Design the fixed guard round the power take-off stub at the back of our tool carrier. It keeps hands and clothing off the turning joint while leaving room to couple a cardan shaft. One per machine, 20 a year.

Datum: the stub's axis and the rear face of a 6 mm steel foot plate that will carry the guard. The stub ends 84 mm behind that face, and the guard must cover it and at least 10 mm more. The foot plate offers a strip 258 mm wide, from 101 to 131 mm above the axis.

Keep 110 mm free from the axis upward and to both sides. Along the stub the sides must reach at least 25 mm below the axis. Underneath it stays open. Lift cylinders pass 142 mm to either side. Expect mud and knocks from the shaft's yoke.

Three sides of a box are enough: a roof and two cheeks, folded from one strip of 4 mm mild steel with two bends. There is no corner seam to weld, only the joint to the foot plate.

Inside, roof and cheeks stand 125 mm from the axis, which leaves a hand's room round the yoke. Outside, the cheeks are at 129 mm, so they pass the cylinders by 13 mm.

The guard is 98 mm long and ends 14 mm past the stub. The cheeks reach 35 mm below the axis. Their lower rear corners are rounded by 35 mm, as that is where an arm or a hose would catch.

The roof's upper face lies 129 mm above the axis, inside the foot plate's strip, so the weld runs along the roof and the top of both cheeks. The inner bend radius is 5 mm. S235 folds and welds easily, and a knock dents it without cracking.

The model, in build123d:

```python
"""PTO shield.

y is the height above the ground, so the stub's axis lies at x = 0, y = 495; z points rearward from the foot plate's rear face.
"""

import math
from build123d import *

CRANK_Z = 630


def outline(points):
    """The face inside points (u, v) or (u, v, corner radius)."""
    spots = [Vector(*p[:2]) for p in points]
    corners = []
    for k, point in enumerate(points):
        here = spots[k]
        back, on = (spots[k - 1] - here).normalized(), (spots[(k + 1) % len(spots)] - here).normalized()
        if len(point) > 2 and point[2]:
            half = math.radians(back.get_angle(on)) / 2
            leg, rise = point[2] / math.tan(half), point[2] / math.sin(half) - point[2]
            corners.append([here + back * leg, here + (back + on).normalized() * rise, here + on * leg])
        else:
            corners.append([here])
    edges = []
    for corner, following in zip(corners, corners[1:] + corners[:1]):
        if len(corner) == 3:
            edges.append(Edge.make_three_point_arc(*corner))
        if (following[0] - corner[-1]).length > 1e-5:
            edges.append(Edge.make_line(corner[-1], following[0]))
    face = Face(Wire(edges))
    return face if face.normal_at().Z > 0 else -face


def folded(points, thickness, radius):
    """Section of a bent sheet: one face runs through the points, the metal lies to their left, radius is the inner one."""
    spots = [Vector(*p) for p in points]
    ways = [(b - a).normalized() for a, b in zip(spots, spots[1:])]
    near, far = [], []
    for k, here in enumerate(spots):
        before, after = ways[max(k - 1, 0)], ways[min(k, len(ways) - 1)]
        middle = (before + after).normalized()
        other = here + Vector(-middle.Y, middle.X) * (thickness / middle.dot(after))
        turn = before.cross(after).Z
        near.append((here.X, here.Y, turn and radius + thickness * (turn > 0)))
        far.append((other.X, other.Y, turn and radius + thickness * (turn < 0)))
    return outline(near + far[::-1])


PTO_Z = CRANK_Z - 135
SHIELD_ROOM, SHIELD_DROP, SHIELD_REACH, SHIELD_T, FOOT_PLATE_T = 125, 35, 104, 4, 6  # ISO 500 master shield: from the axis to roof and cheeks, and to their lower edge

half, roof, low, length = SHIELD_ROOM, PTO_Z + SHIELD_ROOM, PTO_Z - SHIELD_DROP, SHIELD_REACH - FOOT_PLATE_T
with BuildPart() as shield:
    extrude(folded([(-half, low), (-half, roof), (half, roof), (half, low)], SHIELD_T, 5), length)
    extrude(Plane.YZ * outline([(low, 0), (roof + 10, 0), (roof + 10, length), (low, length, 35)]), 2 * half, both=True, mode=Mode.INTERSECT)

result = shield.part
```
